A 4 mm aluminium plate needs a pivot standing out from it for a swinging link.

The plate offers a round seat, 12.02 mm across and 0.8 mm deep, with a 5.5 mm hole in its middle; an M5 countersunk screw comes through from behind and reaches 8 mm past the plate's face. From that face, two ball bearings with a shim between them take up 6.25 to 16.75 mm. Their bore is 8 mm, and their inner rings are 10.4 mm across. They are held at the outer end by a washer and an M5 screw reaching 7 mm in.

The link's side runs 4.5 mm from the plate; beyond that, only a recess of 18.25 mm round the bearings is free.

Load: 0.8 kN across the axis at the middle of the bearings, reversing. We build 600 a year.

Since the plate is too thin to hold a pressed pin, the stud stands on a foot and is drawn down by the screw. The foot is 12 mm across and fits the seat, which takes the sideways force. The load acts 12.3 mm above the seat's floor and tips the foot with 800 N × 12.3 mm = 9840 Nmm. The foot bears on a ring from 5.5 to 11.4 mm across. So that no edge of it lifts as the load reverses, the M5 screw must press it down with 9840 × 8 × 11.4/(11.4² + 5.5²) = 5.6 kN. A screw of class 10.9 tightened to 8 Nm gives a little over 6 kN; a looser one lets the foot rock. The screw must have a T25 socket: the usual 3 mm hexagon key is good for only some 6 Nm, which gives about 4.8 kN.

Above the foot the stud widens to 16 mm and ends that width at 4 mm, half a millimetre short of the link. A 10.4 mm collar goes on to 6.25 mm and backs the inner ring only. The 8 mm bearing seat is 10 mm long, 0.5 mm less than the bearings, so the washer clamps the rings.

One M5 thread runs right through and serves both screws. The stud is turned from tempered 42CrMo4, with its bearing seat ground. Bending at the collar is about 100 MPa.

The model, in FreeCAD:

```python
"""Plate stud. Its foot stands in a seat of the side plate, whose face is z = 0."""

import FreeCAD as App
import Part
from FreeCAD import Vector

Z = Vector(0, 0, 1)
LEAD_IN = 0.3
MID_X = 0.5
NARROW_X = -14.5
PIN_D = 8
RING_D = 10.4
BEARING_W = 5
SHIM_T = 0.5
CAP_THREAD = 5
PIN_SHORT = 0.5
NARROW_BEARING = BEARING_W + SHIM_T / 2
STUD_SEAT = 2 * NARROW_BEARING - PIN_SHORT
CARRIER_W = 53
CONE_D, CONE_L = 16, 4
PILOT_D, PILOT_L = 12, 0.8
PLATE_COLLAR = NARROW_X - NARROW_BEARING - (MID_X - CARRIER_W / 2)


def turned(*outline):
    """A body of revolution about z, from (diameter, z) corners."""
    points = [Vector(d / 2, 0, z) for d, z in outline]
    half = Part.Face(Part.makePolygon(points + points[:1]))
    return half.revolve(Vector(0, 0, 0), Z, 360)


top, tip = PLATE_COLLAR + STUD_SEAT, PIN_D - 2 * LEAD_IN
stud = turned((CAP_THREAD, -PILOT_L), (PILOT_D - 2 * LEAD_IN, -PILOT_L), (PILOT_D, -PILOT_L + LEAD_IN), (PILOT_D, LEAD_IN), (CONE_D, CONE_L - 1), (CONE_D, CONE_L),
              (RING_D, CONE_L), (RING_D, PLATE_COLLAR), (PIN_D, PLATE_COLLAR), (PIN_D, top - 2 * LEAD_IN), (tip, top), (CAP_THREAD, top))

result = stud
Part.show(result)
```
